An overhead car wash stands on posts of 100 mm square box section with a 4 mm wall, and each needs a foot that spreads its load on a concrete slab; the post stands on the foot's centre, with two 6 mm gussets on every face, 27 to 33 mm either side of the centre line and reaching 120 mm from the centre. The foot passes 4.5 kN downward, and an overturning moment of 3.2 kN·m when the travelling machine runs into its end stops, to four M16 anchors with 30 mm washers. It stands in water and detergent, the hollow post above it must be protected inside as well as outside, and 1,800 are needed a year.

The foot is a flat plate, laser-cut from S235, welded to the post and gussets and then hot-dip galvanized with them, so that the post is coated inside too. A 40 mm hole in the middle lets the zinc in and out of the post.

The plate is 250 mm square, which leaves 5 mm beyond the gussets for their welds. The anchors stand on 190 mm centres, in the corners, where their washers clear the gussets by 47 mm. If the plate tips on its edge, each of two anchors pulls 3.2 kN·m / (2 x 0.22 m) = 7.3 kN. They sit 45 mm outside the post's face, so on their side a plate 12 mm thick sees 14.6 kN x 45 mm / 6,000 mm³ = 110 MPa even without the gussets. The other side sees more, as the slab pushes on the plate's edge, 75 mm outside the post's face. With the post's load the two anchors pull (3.2 kN·m - 4.5 kN x 0.125 m) / 0.22 m = 12.0 kN together, so the edge takes 12.0 + 4.5 = 16.5 kN, and the plate 16.5 kN x 75 mm / 6,000 mm³ = 206 MPa without the gussets, against a yield of 235 MPa. That alone would be a thin margin; the gussets, which end 5 mm short of the edge, stiffen the plate there.

The anchor holes are 18 mm, and the corners are rounded to 10 mm.

CAD program (CadQuery, mm):

```python
"""Foot."""

import cadquery as cq

CLEAR = {3: 3.4, 4: 4.5, 5: 5.5, 6: 6.6, 8: 9, 10: 11, 12: 13.5, 14: 15.5, 16: 18, 20: 20.3}  # clearance holes
VENT = 20  # lets the zinc in and out of a closed tube
FOOT, FOOT_T, ANCHOR_PITCH = 250, 12, 190

foot = (
    cq.Workplane("XY")
    .box(FOOT, FOOT, FOOT_T, centered=(True, True, False))
    .edges("|Z")
    .fillet(10)
    .faces(">Z")
    .workplane(origin=(0, 0, 0))
    .rarray(ANCHOR_PITCH, ANCHOR_PITCH, 2, 2)
    .hole(CLEAR[16])
    .faces(">Z")
    .workplane(origin=(0, 0, 0))
    .hole(2 * VENT)
)

result = foot
```
